A small aircraft with a propeller at its tail lands on its belly. This part sits under the slim rear fuselage and keeps the tail from rocking down onto the propeller.

Datum: x aft from the nose, z up from the thrust line (mm).

- Belly centre line to bond to: z -49 at x 602, -41 at 680, -38 at 800, -36 at 920.
- Next ground contact ahead: a skid at x 453, z -91.5.
- To be kept off the ground: spinner, lowest point z -22 at x 1101, and folded blades to 23 mm from the axis, with their tips at x 1261. Leave at least 40 mm.
- Nothing may hang below z -90.
- A foam stand cradle passes at x 612 with a groove 18 mm wide. At the cradle's rear face, x 628, the groove's floor is at z -54.4.
- A nylon shoe is glued over the lowest corner from x 782 to 830, 1.6 mm thick at the sides. Its underside, at z -86.6, is what meets the ground.
- Landing: 56 N upward and 28 N sideways at the lowest point.
- As light as possible; stubble and wet grass.
- 300 needed each year.

The job is to fill a shallow triangle under the boom with very little mass. Cedar does it at about 32 g; the same shape in solid nylon would weigh well over twice that. It is routed from a planed plank and painted against wet grass.

The fin is 10 mm thick and runs from x 602 to 956. It is deepest near x 819, where it reaches z -83, which is 46 mm below the belly. With the skid at z -91.5 the aircraft then sits nearly level, and the folded blades stay more than 40 mm off the ground.

The sideways load comes in at the shoe, 49 mm below the belly, and bends the keel at the glue joint: 28 N x 49 mm over a 100 mm length of 8 mm wood would be about 1.3 MPa. The grain runs lengthwise, so this pulls the cedar across its grain, where it parts at about 1.5 MPa. That would leave too little in hand for wood. So the keel is 10 mm thick: the stress falls to 0.8 MPa, for about 6 g more. The shoe's designer is asked to make the shoe 2 mm wider to suit, 13.2 mm outside.

In the stand the keel is 1 mm too deep for the cradle's groove: at x 628 it reaches z -55.4, and would dig into the foam there. The cradle's designer is asked to cut the groove 2 mm deeper, to z -56.4 at that face, which leaves 1 mm under the keel.

Toward both ends it runs out to about 2 mm depth, so stubble finds no step to catch on. The lowest corner is rounded to a 90 mm radius and the lower edges to 3 mm. The top follows the belly's centre line with a 0.1 mm glue line. It is flat across and the belly is round, so the gap opens to about 0.6 mm at the sides; thickened epoxy fills it.

The part in CadQuery (millimetres):

```python
"""Keel."""

import math
import cadquery as cq

HULL = [
    (0, 0, 6, 6, 6, 2, 2),
    (6, 18, -15, 24, 5, 2, 2),
    (24, 35, -40, 37, 3, 2.1, 2.1),
    (55, 50, -67, 49, 2, 2.2, 2.2),
    (105, 62, -84, 62, 3, 2.4, 2.6),
    (160, 67, -86, 70, 6, 2.5, 2.9),
    (240, 68, -86, 75, 10, 2.7, 3),
    (340, 68, -86, 72, 10, 3, 3),
    (420, 66, -86, 68, 8, 3, 3),
    (475, 63, -84, 65, 6, 2.9, 2.8),
    (526, 57, -72, 60, 4, 2.7, 2.6),
    (590, 49, -51, 54, 3, 2.4, 2.3),
    (680, 43, -41, 48, 3, 2.2, 2.1),
    (800, 40, -38, 43, 2, 2.1, 2),
    (920, 38, -36, 40, 2, 2, 2),
    (1020, 33, -32, 35, 1, 2, 2),
    (1065, 29, -29, 29, 0, 2, 2),
    (1100, 23, -23, 23, 0, 2, 2),
]
HULL_END = HULL[-1][0]
DRAFT = math.tan(math.radians(2))  # the shells part on the centre plane
KEEL_LINE, KEEL_ENDS, KEEL_T, KEEL_R, KEEL_EDGE = [(560, -45), (829, -86), (1000, -20)], (602, 956), 10, 90, 3  # thick enough for a side load across the grain


def hull_row(x):
    """The fuselage row at x, on curves that pass through HULL without overshoot and round off at the nose."""
    knots, u = [math.sqrt(r[0]) for r in HULL], math.sqrt(min(max(x, 0), HULL_END))
    k = min(sum(u >= v for v in knots), len(knots) - 1) - 1
    h = knots[k + 1] - knots[k]
    t = (u - knots[k]) / h

    def slope(j, i):
        p, q = ((HULL[m + 1][i] - HULL[m][i]) / (knots[m + 1] - knots[m]) for m in (max(j - 1, 0), min(j, len(HULL) - 2)))
        return 2 * p * q / (p + q) if p * q > 0 else 0

    return [(1 + 2 * t) * (1 - t) ** 2 * HULL[k][i] + t * (1 - t) ** 2 * h * slope(k, i)
            + t * t * (3 - 2 * t) * HULL[k + 1][i] + t * t * (t - 1) * h * slope(k + 1, i) for i in range(1, 7)]


def hull_at(x, inset=0):
    """The same row, a wall's thickness inside the skin (outside it, if negative)."""
    near = [(hull_row(x + inset * math.sin(a)), inset * math.cos(a)) for a in (math.radians(d) for d in range(-90, 91, 5))]
    least, most = (min, max) if inset >= 0 else (max, min)
    return (least(r[0] - d for r, d in near), most(r[1] + d for r, d in near), least(r[2] - d for r, d in near), *hull_row(x)[3:])


def hull_z(x, y, way=1, inset=0):
    """Height of the back (way 1) or of the belly (way -1) at a point of the plan."""
    half, bottom, top, mid, above, below = hull_at(x, inset)
    high, n = (top - mid, above) if way > 0 else (mid - bottom, below)
    return mid + way * (high - DRAFT * abs(y)) * max(1 - (abs(y) / half) ** n, 0) ** (1 / n)


def keel_plate():
    """The keel before it is fitted to the belly."""
    return (
        cq.Workplane("XZ")
        .polyline([*KEEL_LINE, (KEEL_LINE[-1][0], 0), (KEEL_LINE[0][0], 0)])
        .close()
        .extrude(KEEL_T / 2, both=True)
        .edges("|Y")
        .edges("<Z")
        .fillet(KEEL_R)
        .edges()
        .filter(lambda e: abs(e.Center().y) > 1 and e.Center().z < -40)
        .fillet(KEEL_EDGE)
    )


def keel_top():
    """The belly's centre line over the keel, a glue line below it."""
    return [(x, hull_z(x, 0, -1, -0.1)) for x in range(KEEL_ENDS[0] - 12, KEEL_ENDS[1] + 20, 10)]


span = cq.Workplane("XY", origin=(KEEL_ENDS[0], 0, -100)).box(
    KEEL_ENDS[1] - KEEL_ENDS[0], 18, 100, centered=(False, True, False)
)

top = keel_top()
belly = (
    cq.Workplane("XZ")
    .spline(top)
    .lineTo(top[-1][0], 5)
    .lineTo(top[0][0], 5)
    .close()
    .extrude(KEEL_T, both=True)
)

keel = keel_plate().intersect(span).cut(belly)

result = keel
```
